Shifting passes from a cable pulley outside the hub to a tube inside it, through one radial pin. Please design that pin; we need 60,000 a year.

Distances are from the axle's axis:

- Axle: surface at 5.9 mm.
- Shift tube: wall from 5.95 to 7.5 mm, with a 3.1 mm hole.
- Fixed cone: wall out to 11 mm, with a window 3.2 mm wide in which the pin swings 140 degrees. The window's ends stop it.
- Drive ring: steel, from 11.0 mm to a flat seat at 14.5 mm, relieved beside the pin down to 13.6 mm. It turns with the pin, which must stay fast in it; its hole will suit your pin.
- Pulley: a slot open to 17.0 mm. The pin stands there between the slot's wall and a spring's leg, 6.05 mm apart, and either may push it.

A sprocket with a bore of 17.5 mm radius must pass over the pin; three lugs in that bore reach in to about 16.1 mm. The shift spring gives up to 1.95 N m. There is oil inside and weather outside.

The pin has to hold in the ring, find the tube's hole and stand out for the pulley, so I make it a short screw with a long plain point.

The M4 thread is 3.3 mm long and grips the ring over about 2.4 mm; sealant on it keeps the oil in. The point is 3 mm across and ends at 6.1 mm radius, 0.2 mm clear of the axle and 1.4 mm deep in the tube's wall. A 0.4 mm chamfer helps it into the hole.

At the tube, 1.95 N m is about 280 N. Bending the point over 4.2 mm, it gives 280 x 4.2 / 2.65 = 440 MPa. That calls for 23MnB4, hardened and tempered.

The head is 6 mm across and 2.3 mm high. It fits between the slot's wall and the spring's leg with little play, and ends at 16.8 mm, under the sprocket's bore but not under its lugs, so the sprocket goes on with the pin between two of them. A 2.5 mm hexagon socket drives it without taking any room outside. The pin is cold-headed with its socket, thread-rolled and blackened.

The model, in CadQuery:

```python
"""Drive pin. A screw whose point finds the shift tube's hole, and whose head keys the pulley.

z = 0 is the underside of the head, 14.5 mm from the axle's axis; +z points away from the axle.
"""

import math
import cadquery as cq

HEAD_D = 6
HEAD_H = 2.3
SOCKET = 2.5
SOCKET_DEPTH = 1.5
PIN_THREAD_D = 4
PIN_THREAD_L = 3.3
DOG_POINT_D = 3
DRIVE_PIN_L = 8.4


def drive_pin(thread_d):
    return [
        (0, -DRIVE_PIN_L),
        (DOG_POINT_D / 2 - 0.4, -DRIVE_PIN_L),
        (DOG_POINT_D / 2, 0.4 - DRIVE_PIN_L),
        (DOG_POINT_D / 2, -PIN_THREAD_L),
        (thread_d / 2, -PIN_THREAD_L),
        (thread_d / 2, 0),
        (HEAD_D / 2, 0),
        (HEAD_D / 2, HEAD_H - 0.2),
        (HEAD_D / 2 - 0.2, HEAD_H),
        (0, HEAD_H),
    ]


socket = (
    cq.Workplane("XY")
    .workplane(offset=HEAD_H)
    .polygon(6, SOCKET / math.cos(math.pi / 6))
    .extrude(-SOCKET_DEPTH)
)

pin = (
    cq.Workplane("XZ")
    .polyline(drive_pin(PIN_THREAD_D))
    .close()
    .revolve(360, (0, 0, 0), (0, 1, 0))
    .cut(socket)
)

result = pin
```
